A robot's turntable must stop dead after 340 degrees of swing, and this fixed piece is what its 12 mm steel pin runs into, from either side. Measured from the turning axis and the fixed flange's top face, the pin's centre runs at radius 94 and its lower end 3 mm up; the flange has a pocket 22 mm long (radius 89 to 111), 19 wide and 4.2 deep with 4.5 mm corners, and two 6.6 mm holes from below at radii 93.8 and 104.4. A seal ring ends at radius 87, screw heads begin at 114.7 and the turntable passes 20 mm up; the drive can push with 434 N m and turn at 100 degrees a second with 20 kg held 1.5 m out, outdoors, and 60 pieces are needed a year.

At radius 94 the drive pushes with 434 / 0.094 = 4.6 kN. I don't want screws in shear, so a 4 mm tenon fills the flange's pocket with 0.15 mm of play and takes the push. Its straight side, 13 × 4 mm, sees about 89 MPa on average. But the pin strikes 7.3 mm inside the tenon's middle, so without the screws' grip the inner end sees some 89 × (1 + 6 × 7.3 / 13) = 390 MPa. 7075 yields near 500, so it holds, though not by much. Two M6 threads from below only hold the block down, and they end blind under the top.

Where the pin strikes, the block is 19 mm wide. Pin and block together then cost 9.5 degrees at each end, which leaves 341. Beyond radius 103, clear of the pin's path, it widens to 38 mm and gets a broader foot against tipping. It is 16 mm high, so the pin overlaps it by 13 and the turntable clears it by 4. The outline and tenon are milled in one setting.

One need is missed until the drive helps: the block takes the drive's push, but by itself not a turntable that comes in at full speed. The 20 kg alone then bring 69 J, which at a steady 4.6 kN takes 15 mm of give, and steel on aluminium has a few hundredths. A buffer that deep would cost 9 degrees at each end, and there is half a degree to spare. So I ask the drive's designer for a monitored speed limit, which has to work before the arm may turn at full speed: it falls from 30 degrees before each end, and over the last 3 it is 2 degrees a second. A turntable that is faster has its power cut and its brake closed. To slow the 20 kg over those 27 degrees takes 69 / 0.47 = 147 N m, a third of what the drive has, and it costs pace near the ends but no swing. At 2 degrees a second the 20 kg bring 0.03 J, or 0.01 mm with the force rising from nothing to 4.6 kN, and so some room for the arm's own mass.

The part in CadQuery (millimetres):

```python
"""Stop block."""

import math
import cadquery as cq

THREAD_PITCH = {2: 0.4, 2.5: 0.45, 3: 0.5, 4: 0.7, 5: 0.8, 6: 1, 8: 1.25, 10: 1.5}
EASY = 0.15  # the tenon is so much smaller than its milled pocket

inner, neck, outer = 89, 103, 113
narrow, wide = 19, 38
height, tenon = 16, 4
screws = (93.8, 104.4)


def tap(thread, depth):
    """Blind threads, drilled two pitches deeper."""
    core, end = (thread - THREAD_PITCH[thread]) / 2, depth + 2 * THREAD_PITCH[thread]
    return (
        cq.Workplane("XZ")
        .polyline([
            (0, 0),
            (thread / 2, 0),
            (thread / 2, depth),
            (core, depth),
            (core, end),
            (0, end + core * math.tan(math.radians(20))),
        ])
        .close()
        .revolve(360, (0, 0), (0, 1))
    )


def stop_tenon(play=0):
    """Keys the stop block into the fixed flange, so that its screws only hold it down"""
    length = outer - 2 - inner
    return (
        cq.Workplane("XY", origin=(inner + length / 2, 0, -tenon))
        .rect(length - play, narrow - play)
        .extrude(tenon)
        .edges("|Z")
        .fillet(4.5)
    )


half = [(inner, narrow / 2), (neck, narrow / 2), (neck, wide / 2), (outer - 2, wide / 2)]
block = (
    cq.Workplane("XY")
    .polyline([*half, (outer, 0), *[(x, -y) for x, y in half[::-1]]])
    .close()
    .extrude(height)
    .edges("|Z")
    .edges(cq.selectors.BoxSelector((neck - 1, -narrow / 2 - 1, 0), (neck + 1, narrow / 2 + 1, height)))
    .fillet(2.7)
    .union(stop_tenon(EASY))
)

# From below
for r in screws:
    block = block.cut(tap(6, 13.6).translate((r, 0, -tenon)))

result = block
```
